- Stops a hinged door at 105° so that it cannot swing into people or equipment.
- It connects a 7.6 mm journal on the door to a fixed 7.6 mm post on the frame.
- Journal to post, centre to centre: 102 mm with a cabinet door shut, 118 mm with a guard door shut, and 254.2 mm at 105° on either.
- Height between the collars that hold it: 3.25 mm.
- Worst load: a 50 N push at the handle of the open guard door, 1,068 mm from its hinge. The stay's line passes 89 mm from that hinge, so it pulls with 600 N.
- Hands come near it; no sharp edges.
- Each cell has three such doors: 180 a year.

A flat link with an eye and a slot does the job with one moving piece. I cut it by laser from 3 mm S235, which leaves 0.25 mm of play between the collars. Tumbling breaks the edges, and zinc plating protects them where paint would wear off.

The eye is 8 mm. The slot is 8 mm wide, and its end centres lie 98 and 254 mm from the eye. With 0.2 mm of radial play at both the eye and the slot, the door stops at 254.4 mm, about 0.1° past 105°. At the near end 4 mm remain when a cabinet door is shut, so the latch and not the stay decides where it closes.

The link is 16 mm wide, leaving 4 mm on either side of the slot. 600 N over 2 x 4 x 3 = 24 mm² is 25 MPa, well within mild steel.

CAD program (OpenSCAD, mm):

```openscad
// Door stay. Turns on the door and slides on a post of the frame; the slot's far end stops the door.

$fn = 96;
eps = 0.01;

DOOR_SWING = 105;
PIVOT_D = 8;

// from a door's pivot: along the door, and inward
STAY_ON_DOOR = 100;
STAY_PIN = [200, 20];
STAY_W = 16;
STAY_T = 3;
STAY_REACH = norm(STAY_PIN - polar(STAY_ON_DOOR, -DOOR_SWING));
STAY_SLOT = [STAY_ON_DOOR - 2, round((STAY_REACH - 0.2) * 10) / 10];

function polar(radius, angle) = radius * [cos(angle), sin(angle)];

// Slot along x, between the centres of its round ends
module slot(x1, x2, width) {
    hull()
        for (x = [x1, x2])
            translate([x, 0])
                circle(d = width);
}

module stay() {
    difference() {
        linear_extrude(height = STAY_T)
            slot(0, STAY_SLOT[1], STAY_W);

        translate([0, 0, -eps])
            linear_extrude(height = STAY_T + 2 * eps) {
                circle(d = PIVOT_D);
                slot(STAY_SLOT[0], STAY_SLOT[1], PIVOT_D);
            }
    }
}

stay();
```
